A survey drone with a soft foam body lands in grass and stubble. The body's right leading edge, just inboard of the wing, needs a guard against stems and handling.

Datum: x aft from the nose, y right from the centreline, z up from the ground.

- The body's leading edge passes x 169 at y 135, x 205 at y 165 and x 229 at y 200.
- Skin at y 155 (chord about 457): edge z 81; at 3, 10 and 25 % of the chord, z 98, 112, 116 above and 70, 63, 56 below.
- Skin at y 200 (chord 418): edge z 82; likewise 94.5, 104, 108 above and 73, 66.5, 61 below.
- A root rib begins at y 198; stop there.
- The wing's own guard starts at y 202, reaching 48 mm aft above and 21 mm below. The two should look continuous.
- It carries no structural load and must add only a few grams.
- 1,000 a year.

The guard has to resist scraping, follow a doubly curved nose and weigh next to nothing. ASA film does this and stands sunlight. Vacuum forming suits it, because the skin opens steadily aft from the leading edge and the formed piece draws off forwards without an undercut.

The film is 0.4 mm thick after forming, which makes the piece about 3 g. It lies directly on the skin, so the glue holds it over its whole area.

It starts near y 136 and ends at y 198, against the rib. Underneath it wraps 5 % of the chord, 21 mm at the root, the same as the wing's guard. On top its rear edge is one smooth curve. It runs aft from the leading edge, then turns outward and reaches the rib near x 280, within about 2 mm of the line where the wing's guard continues.

The model, in build123d:

```python
"""Right cuff."""

import math
from bisect import bisect
from functools import cache
from build123d import *

CHORD_PARTS = (0.03, 0.1, 0.25, 0.45, 0.65, 0.85, 1)
ROOT_Y, TIP_Y = 200, 990
ROOT_LINES = (82, (94.5, 104, 108, 100.5, 88.5, 82, 85), (73, 66.5, 61, 59.5, 62, 69.5, 79))
BODY_LINES = {
    0: (69, (114, 148, 171, 171, 154, 126, 85), (40, 24, 6, 1.5, 9, 39, 79)),
    76: (72, (103, 132, 150, 148, 131, 109, 85), (47, 36, 22, 16, 26, 50, 79)),
    115: (77, (100, 122, 131, 125, 110, 95, 85), (61, 54, 42, 39, 45, 61, 79)),
    155: (81, (98, 112, 116, 108, 94, 86, 85), (70, 63, 56, 54, 57, 67, 79)),
    ROOT_Y: ROOT_LINES}
WING_LINES = {
    ROOT_Y: ROOT_LINES,
    500: (83.5, (92.5, 99, 103, 99.5, 93, 87.5, 85.5), (77, 73, 71, 70.5, 72.5, 76.5, 80)),
    745: (85, (92, 97.5, 101, 99, 94, 90.5, 89), (79.5, 77, 75.5, 76, 78, 81, 84)),
    TIP_Y: (86, (92, 96.5, 99, 98, 95, 93, 92.5), (82, 80, 79, 80, 82, 85.5, 88))}
BODY_FRONT = {0: 0, 40: 10, 76: 45, 105: 113, 135: 169, 165: 205, ROOT_Y: 229}  # y: x
BODY_REAR = {0: 742, 33: 736, 60: 712, 97: 680, 141: 656, ROOT_Y: 647}
WING_REAR = {ROOT_Y: 647, 290: 648, 390: 659, 500: 681, 715: 735, TIP_Y: 804}
SWEEP = 26.3
THRUST_Z = 82
TAIL_X, TAIL_R, TAIL_TAPER, TAIL_BLEND = 732, 40, 0.1, 500
RIB_T = 2
BODY_Y = ROOT_Y - RIB_T
FILM = 0.4  # the guards' thickness after forming
GUARD_CHORD = (0.05, 0.115)
CUFF_EDGE = ((150, 135), (206, 138), (240, 142), (257, 148), (266, 162), (272, 182), (281, 202))
JOINERS = ((330, 10, 330), (440, 12, 500))  # x, tube diameter, reach of the sleeves, which are bonded with the joiners in them
SIDES = (-1, 1)
FAR = 300  # a length that reaches out of any piece


def tan(degrees):
    return math.tan(math.radians(degrees))


def steps(first, last, count):
    return [first + (last - first) * k / (count - 1) for k in range(count)]


def batten(table):
    """The fair curve that a springy batten takes through a table's points."""
    xs, ys = zip(*sorted(table.items()))
    h = [b - a for a, b in zip(xs, xs[1:])]
    carry, bend = [0.0] * len(xs), [0.0] * len(xs)
    for i in range(1, len(h)):
        pivot = 2 * (h[i - 1] + h[i]) - h[i - 1] * carry[i - 1]
        carry[i] = h[i] / pivot
        bend[i] = (6 * ((ys[i + 1] - ys[i]) / h[i] - (ys[i] - ys[i - 1]) / h[i - 1]) - h[i - 1] * bend[i - 1]) / pivot
    for i in range(len(h) - 1, 0, -1):
        bend[i] -= carry[i] * bend[i + 1]

    def curve(x):
        i = min(max(bisect(xs, x) - 1, 0), len(h) - 1)
        t = (x - xs[i]) / h[i]
        return (1 - t) * ys[i] + t * ys[i + 1] - h[i] ** 2 / 6 * t * (1 - t) * ((2 - t) * bend[i] + (1 + t) * bend[i + 1])
    return curve


def both_sides(table):
    return {side * y: value for y, value in table.items() for side in SIDES}


def girth(row):
    """A row by its place u round the section: -1 is the trailing edge below, 0 the leading edge, 1 the trailing edge above; u squared is the part of the chord."""
    nose, upper, lower = row
    return {0: nose} | {side * math.sqrt(part): z for side, skin in zip(SIDES, (lower, upper)) for part, z in zip(CHORD_PARTS, skin)}


def stringers(lines):
    return {u: batten({y: girth(row)[u] for y, row in lines.items()}) for u in girth(ROOT_LINES)}


body_stringers, wing_stringers = stringers(both_sides(BODY_LINES)), stringers(WING_LINES)
body_front, body_rear, wing_rear = batten(both_sides(BODY_FRONT)), batten(both_sides(BODY_REAR)), batten(WING_REAR)


def leading(y):
    return body_front(y) if y < ROOT_Y else BODY_FRONT[ROOT_Y] + (y - ROOT_Y) * tan(SWEEP)


def trailing(y):
    return body_rear(y) if y < ROOT_Y else wing_rear(y)


def chord_x(y, part):
    return leading(y) + (trailing(y) - leading(y)) * part


@cache
def aerofoil(y):
    return batten({u: line(y) for u, line in (body_stringers if y < ROOT_Y else wing_stringers).items()})


def skin_point(y, u):
    """A point of the outer skin; behind the joiners the motor's cone blends out of the aerofoil."""
    x, high = chord_x(y, u * u), aerofoil(y)(u) - THRUST_Z
    proud = (TAIL_R + TAIL_TAPER * (TAIL_X - x)) ** 2 - y * y - high * high
    if x > JOINERS[1][0] and proud > -TAIL_BLEND:
        high = math.copysign(math.sqrt(high * high + (proud if proud > TAIL_BLEND else (proud + TAIL_BLEND) ** 2 / (4 * TAIL_BLEND))), high)
    return Vector(x, y, THRUST_Z + high)


def fair(points):
    return Edge.make_spline(points, parameters=steps(0, 1, len(points))) if len(points) > 2 else Edge.make_line(*points)


def closed(*runs):
    """A section: a fair curve through each run of points, and straight lines from one to the next."""
    return Wire([edge for run, after in zip(runs, (*runs[1:], runs[0])) for edge in (fair(run), Edge.make_line(run[-1], after[0]))])


def nose_run(y, below, above, lift=0.0):
    """Points round the leading edge, between two parts of the chord, lifted off the skin."""
    points = []
    for u in steps(-math.sqrt(below), math.sqrt(above), 17):
        normal = (skin_point(y, u + 0.001) - skin_point(y, u - 0.001)).cross(skin_point(y + 0.1, u) - skin_point(y - 0.1, u)).normalized()
        points.append(skin_point(y, u) + Vector(normal.X, 0, normal.Z) * (lift / (1 - normal.Y ** 2)))
    return points


CUFF_YS, CUFF_CHORD = steps(CUFF_EDGE[0][1] - 3, BODY_Y, 9), (GUARD_CHORD[0], 0.22)


def nose_film(ys, below, above):
    return Solid.make_loft([closed(nose_run(y, below, above, FILM), nose_run(y, below, above)[::-1]) for y in ys])


@cache
def make_right_cuff():
    """The leading-edge guard's continuation onto the body."""
    with BuildPart() as part:
        add(nose_film(CUFF_YS, *CUFF_CHORD))
        with BuildSketch():
            with BuildLine():
                Spline(*CUFF_EDGE)
                Polyline(CUFF_EDGE[-1], (CUFF_EDGE[0][0], CUFF_EDGE[-1][1]), CUFF_EDGE[0])
            make_face()
        extrude(amount=FAR, dir=(0, 0, 1), mode=Mode.INTERSECT)
    return part.part


result = make_right_cuff()
```
